This is the slide's half of a jaw coupling; the motor kit brings the elastomer spider and the other half. Positions are along the screw axis from the housing's rear face, negative toward the motor.

The screw's end is a plain 5 mm shaft from −13.5 to −1.2, where a 6 mm thread starts. A locknut's face at −0.45 is there to butt on. The spider wants two jaws, 5.9 mm long, with tips at −19.9, flanks hollowed to a 6 mm radius and a 10.2 mm space between them.

From −6 forward the part turns inside a 17 mm bore. The only way in from the side is a 3 mm hole at −3.15, 4.9 mm above the axis.

It passes 0.135 Nm both ways without slip, at 3,750 rpm, with up to 75 N sideways. 3,000 a year, no keyway in the shaft.

A plain shaft and one small access hole point to a slit hub with a single cross screw. It is turned and reamed in 7075-T6, which is strong enough for a small clamp thread, then milled, slit and anodised.

The body is 15.5 mm across, 0.75 mm clear of the surrounding bore. At the shaft's surface the torque is only 135 / 2.5 = 54 N of friction, spread over nearly 12 mm of grip.

The slit is 0.5 mm wide and runs 1 mm past the 5 mm bore, so that the M2 screw can bend the hub shut. The screw sits 4.9 mm above the axis, opposite the access hole and clear of the shaft. Its head is sunk to 1.5 mm from the middle.

The front end butts on the locknut, and a countersink 1.1 mm deep there clears the start of the 6 mm thread.

The model, in CadQuery:

```python
"""Coupling hub. Origin on the axis at the tips of its jaws, 19.9 behind the housing's rear face; x runs forward, away from the motor."""

import math
import cadquery as cq

EDGE = 0.3
CLEAR = {2: 2.2, 2.5: 2.9, 3: 3.4, 4: 4.5}                          # clearance holes
BEARING_X = 2.5                             # from here to KEY_HOLE_X, places are measured from the housing's rear face
SHIM_T = 0.1
INNER_X = BEARING_X + SHIM_T / 2            # rear face of the screw's bearings, on which the locknut bears
LOCKNUT_H = 3
LOCKNUT_X = INNER_X - LOCKNUT_H
VEE_FROM = -4.8
VEE_TO = -1.5
KEY_HOLE_X = (VEE_FROM + VEE_TO) / 2
HUB_OUT, HUB_D, HUB_BORE, HUB_MOUTH = 19.9, 15.5, 5, 0.7
HUB_L, HUB_SINK = HUB_OUT + LOCKNUT_X, 1.1      # it butts on the locknut; a countersink clears the thread's end
JAW_L, JAW_D, JAW_TIP_L, JAW_TIP_D, JAW_INNER_D = 5.9, 15, 1.8, 14.6, 10.2
JAW_INNER_ANGLE, JAW_OUTER_ANGLE, JAW_FLANK_R, JAW_CHAMFER, JAW_ROOT_R = 24, 33, 6, 0.4, 0.5
DISC_D, NECK_D, NECK_FROM, NECK_TO, BAND_D, BAND_TO = 15.3, 13.8, 7.9, 10.9, 15.1, 12.6
SLIT_W, SLIT_PAST_AXIS, RAMP = 0.5, 3.5, 0.2
CLAMP_M = 2
CLAMP_Z = 4.9
CLAMP_SEAT = 1.5
CLAMP_HEAD_D = 4.1
CLAMP_X = HUB_OUT + KEY_HOLE_X


def half_section(points):
    """Half a round piece's section, from (x, diameter) corners, for revolving about x."""
    return cq.Workplane("XY").polyline([(x, d / 2) for x, d in points]).close()


def polar(d, angle):
    return d / 2 * math.cos(math.radians(angle)), d / 2 * math.sin(math.radians(angle))


JAW_FLANK = polar(JAW_INNER_D - 0.4, JAW_INNER_ANGLE), polar(HUB_D, JAW_OUTER_ANGLE)


def jaw_gap():
    """The room between the jaws on one side, blended at their roots."""
    (y0, z0), (y1, z1) = JAW_FLANK
    return (
        cq.Workplane("YZ")
        .moveTo(y1, z1)
        .lineTo(y1, HUB_D)
        .lineTo(-y1, HUB_D)
        .lineTo(-y1, z1)
        .radiusArc((-y0, z0), -JAW_FLANK_R)
        .lineTo(y0, z0)
        .radiusArc((y1, z1), -JAW_FLANK_R)
        .close()
        .extrude(JAW_L)
        .faces(">X").edges().fillet(JAW_ROOT_R)
    )


hub = (
    half_section([
        (0, JAW_INNER_D), (0, JAW_TIP_D), (JAW_TIP_L - RAMP, JAW_TIP_D), (JAW_TIP_L, JAW_D), (JAW_L, JAW_D), (JAW_L + RAMP, DISC_D),
        (NECK_FROM, DISC_D), (NECK_FROM, NECK_D), (NECK_TO, NECK_D), (NECK_TO, BAND_D), (BAND_TO, BAND_D), (BAND_TO + RAMP, HUB_D), (HUB_L - EDGE, HUB_D), (HUB_L, HUB_D - 2 * EDGE),
        (HUB_L, HUB_BORE + 2 * HUB_SINK), (HUB_L - HUB_SINK, HUB_BORE), (JAW_L + HUB_MOUTH, HUB_BORE), (JAW_L, HUB_BORE + 2 * HUB_MOUTH), (JAW_L, JAW_INNER_D)])
    .revolve(360, (0, 0, 0), (1, 0, 0))
    .edges("%CIRCLE")
    .filter(lambda e: abs(e.Center().x - JAW_L) + abs(e.radius() - JAW_INNER_D / 2) < 0.01)
    .fillet(JAW_ROOT_R)
)

# Two jaws are left standing; their hollow flanks take the spider's lobes
hub = hub.cut(jaw_gap()).cut(jaw_gap().rotate((0, 0, 0), (1, 0, 0), 180))
hub = hub.faces("<X").edges().chamfer(JAW_CHAMFER)

# The slit runs on past the bore, so that the screw can draw it shut on the shaft
hub = hub.cut(
    cq.Workplane("XY", origin=(0, 0, -SLIT_PAST_AXIS)).box(HUB_L, SLIT_W, HUB_D, centered=(False, True, False))
)

side = cq.Plane(origin=(CLAMP_X, HUB_D / 2, CLAMP_Z), xDir=(1, 0, 0), normal=(0, 1, 0))
for d, depth in ((CLAMP_HEAD_D, HUB_D / 2 - CLAMP_SEAT), (CLEAR[CLAMP_M], HUB_D / 2), (CLAMP_M, HUB_D)):
    hub = hub.cut(cq.Workplane(side).circle(d / 2).extrude(-depth))

result = hub
```
